A two-burner griddle needs a wall between its gas valves and its fire. Datum: middle of the case's lower front edge; x right, y rearward, z up, in mm.

- Case: side walls' inner faces at x = ±274.2; top flanges' underside at z = 112.2, with 3.2 holes at x = ±265.5, y = 18.
- Floor: an upturned edge, front face at y = 42.8, top at z = 16; 3.2 holes at x = 0 and ±236, z = 10.
- Control panel: top edge at z = 98.5, ending at y = 0. The gap above it must be closed.
- Two burner tubes, 19 across, axes at x = ±118, z = 47, rest here. Each burner weighs 0.33 kg. For removal the tube tilts up 13.5° about y = 19. Its air holes end at y = 38 and must stay in front.
- Two spark electrodes fix to the rear face: bodies 7 across at x = ±177, z = 75; M4 screws 12 higher.
- Burners reach 350 °C.
- 150,000 a year.

One folded sheet does both jobs: a wall behind the valves, and a roof that runs forward to a lip closing the gap above the control panel. I use 0.8 mm galvanised steel, stamped and folded in a progressive die; it needs no paint.

The wall's rear face lies at y = 42.8, against the floor's edge; its front face is 4 mm behind the air holes. The sheet is 546.4 long, which leaves 1 mm at each end.

Each burner tube gets an upright slot 21 wide and 27 high. The tube rests on the slot's foot at z = 37.5. Tilted by 13.5°, its top reaches about z = 62 at the wall, and the slot ends at 64.5, so the burner comes out without removing the baffle.

The electrodes pass through 8 mm holes. Sheet of 0.8 mm is too thin for an M4 thread, so a collar is drawn 1.1 mm forward at each screw, giving 1.9 mm of thread without a loose nut.

The model, in CadQuery:

```python
"""Baffle."""

import cadquery as cq

T, BEND_R = 0.8, 1  # sheet thickness, inside bend radius
BEND = T + BEND_R
RIVET_HOLE = 3.2
WIDTH = 550
HEIGHT = 113
HALF = WIDTH / 2
PANEL_TOP = 98.5
BAFFLE_Y = 42
TOP_RIVETS = [(s * 265.5, 18) for s in (-1, 1)]
FOLD_RIVETS = [(x, 10) for x in (-236, 0, 236)]  # x, z
KNOB_X = 118
KNOB_Z = 47
BURNER_D = 19
LEG_X = 59
MOUTH_SLOT = 6
NEEDLE_UP = 28
NEEDLE_SCREW = 12
LEG_XS = [s * KNOB_X + u * LEG_X for s in (-1, 1) for u in (-1, 1)]
NEEDLE_XS = (LEG_XS[0], LEG_XS[-1])
TAPPED = dict(tap=4, h=1.1)
BAFFLE_FORMS = [(x, KNOB_Z + NEEDLE_UP + NEEDLE_SCREW) for x in NEEDLE_XS]


def pierce(plane, places, d, depth=2 * BEND):
    """Cutters for holes, reaching depth to both sides of the plane."""
    return plane.pushPoints(places).circle(d / 2).extrude(depth, both=True)


top, y = HEIGHT - T, BAFFLE_Y + T  # outer faces of the sheet
wall = cq.Workplane("XZ", origin=(0, BAFFLE_Y, 0))

baffle = (
    cq.Workplane("YZ", origin=(BEND - HALF, 0, 0))
    .moveTo(0, PANEL_TOP)
    .lineTo(0, top - BEND)
    .tangentArcPoint((BEND, BEND))
    .lineTo(y - BEND, top)
    .tangentArcPoint((BEND, -BEND))
    .lineTo(y, BEND)
    .lineTo(y - T, BEND)
    .lineTo(y - T, top - BEND)
    .tangentArcPoint((-BEND_R, BEND_R))
    .lineTo(BEND, top - T)
    .tangentArcPoint((-BEND_R, -BEND_R))
    .lineTo(T, PANEL_TOP)
    .close()
    .extrude(2 * (HALF - BEND))
)
baffle = baffle.edges("|Y").filter(lambda e: e.Center().z < PANEL_TOP + T).fillet(4)

baffle = (
    baffle
    .cut(pierce(cq.Workplane("XY", origin=(0, 0, HEIGHT)), TOP_RIVETS, RIVET_HOLE))
    .cut(pierce(wall, FOLD_RIVETS, RIVET_HOLE))
    .cut(pierce(wall, [(x, KNOB_Z + NEEDLE_UP) for x in NEEDLE_XS], 8))
)

# tapped collars
collars = wall.pushPoints(BAFFLE_FORMS).circle((TAPPED["tap"] + T) / 2).extrude(TAPPED["h"])
baffle = baffle.union(collars).cut(pierce(wall, BAFFLE_FORMS, TAPPED["tap"]))

# each mixing tube lies at the foot of a slot, in which it can tilt
slots = (
    wall
    .pushPoints([(s * KNOB_X, KNOB_Z + 1 + MOUTH_SLOT / 2) for s in (-1, 1)])
    .slot2D(MOUTH_SLOT + BURNER_D + 2, BURNER_D + 2, 90)
    .extrude(2 * BEND, both=True)
)
baffle = baffle.cut(slots)

result = baffle
```
